- This link joins the turning carrier of a switch's spring drive to the sleeve that squeezes the closing springs. Charged, it must also stop the carrier just past dead centre by resting on the hub round the main shaft.
- Datum: carrier pin's axis; x runs toward the spring can's pivot, y square to it.
- Carrier pin: 13.9 mm, with 8.4 mm between collar and clip.
- Sleeve: 55 mm tube centred on x, starting at x = 107.
- Charged: the 40 mm hub is centred at x = 55.8, y = 4.7. The link rests on its +y side.
- Discharged: a live 8 mm bolt, parallel to the pin, stands at x = 12.6, y = 147.6. It ends 64 mm short of the link's inner face. Keep 120 mm of air.
- Pull: 980 to 1,580 N. The handle has its own stop.
- 2,000 a year, 2,000 operations each.

The straight line from pin to sleeve runs through the hub, so the link has to arch over it. It is laser-cut from 8 mm S355, which fits between the pin's collar and clip.

- **Underside:** its flat lies 24.7 mm above the line of pull. That is the hub's offset of 4.7 plus its radius of 20, so the link lands on the hub exactly at the charged position.
- **Crown:** the pull acts well below the metal and bends it. At the thinnest section, 15.7 x 8 mm, 1,580 N x 31 mm = 49 N m gives 150 MPa. With 12 MPa of direct pull that makes about 160, hence S355.
- **Top:** rounded to a 70 mm radius, it keeps 123 mm of air to the live bolt. Left as a peak, it would come within about 113.
- **Ends:** the eye is reamed to 14 mm for the moving pin. The foot is 80 mm wide and leaves a ledge outside the 55 mm tube for the weld.

The model, in CadQuery:

```python
"""Arched link."""

import cadquery as cq
from math import atan2, cos, degrees, hypot, radians, sin, tan

SHAFT_Z = 70
MAIN = (65, SHAFT_Z)
LINK_T = 8
CARRIER_R = 56
CARRIER_AT = 100
CHARGE = 86
CARRIER_PIN_D = 14
CAN = (300, SHAFT_Z)
LINK_L = 107
HUB_D = 40
ORIGIN = (0, 0)


def polar(r, angle, about=ORIGIN):
    return about[0] + r * cos(radians(angle)), about[1] + r * sin(radians(angle))


def heading(a, b):
    return degrees(atan2(b[1] - a[1], b[0] - a[0]))


def swung(point, angle, to=ORIGIN):
    """A point of a piece that is turned by angle and has its origin at to."""
    return polar(hypot(*point), heading(ORIGIN, point) + angle, to)


def between(a, b):
    return b[0] - a[0], b[1] - a[1]


def outline(*corners):
    """A closed wire through corners (u, v, radius), all of them rounded."""
    points, runs = [cq.Vector(u, v) for u, v, _ in corners], []
    for k, (here, (_, _, r)) in enumerate(zip(points, corners)):
        a = (points[k - 1] - here).normalized()
        b = (points[(k + 1) % len(points)] - here).normalized()
        half = a.getAngle(b) / 2
        runs.append((here + a * (r / tan(half)), here + (a + b).normalized() * (r / sin(half) - r), here + b * (r / tan(half))))
    start = runs[-1][2]
    sketch = cq.Workplane("XY").moveTo(start.x, start.y)
    for first, middle, last in runs:
        sketch = sketch.lineTo(first.x, first.y).threePointArc((middle.x, middle.y), (last.x, last.y))
    return sketch.close()


def make_arched_link():
    """Charged, its arch lies on the hub round the main shaft, just past dead centre; discharged, its crown keeps 120 of air to the live bolt."""
    pin = polar(CARRIER_R, CARRIER_AT + CHARGE, MAIN)
    arch = swung(between(pin, MAIN), -heading(pin, CAN))[1] + HUB_D / 2
    neck, ear = LINK_L - 13, 40
    under = ((4, -25, 14), (32, arch, 14), (78, arch, 18), (82, -25, 6), (neck, -27, 4), (neck, -ear, 5), (LINK_L, -ear, 3))
    over = ((LINK_L, ear, 3), (neck, ear, 5), (neck, 27, 3), (48, arch + 32, 70), (-25, 6, 14))
    return (
        outline(*under, *over)
        .moveTo(*ORIGIN)
        .circle(CARRIER_PIN_D / 2)
        .extrude(LINK_T / 2, both=True)
    )


result = make_arched_link()
```
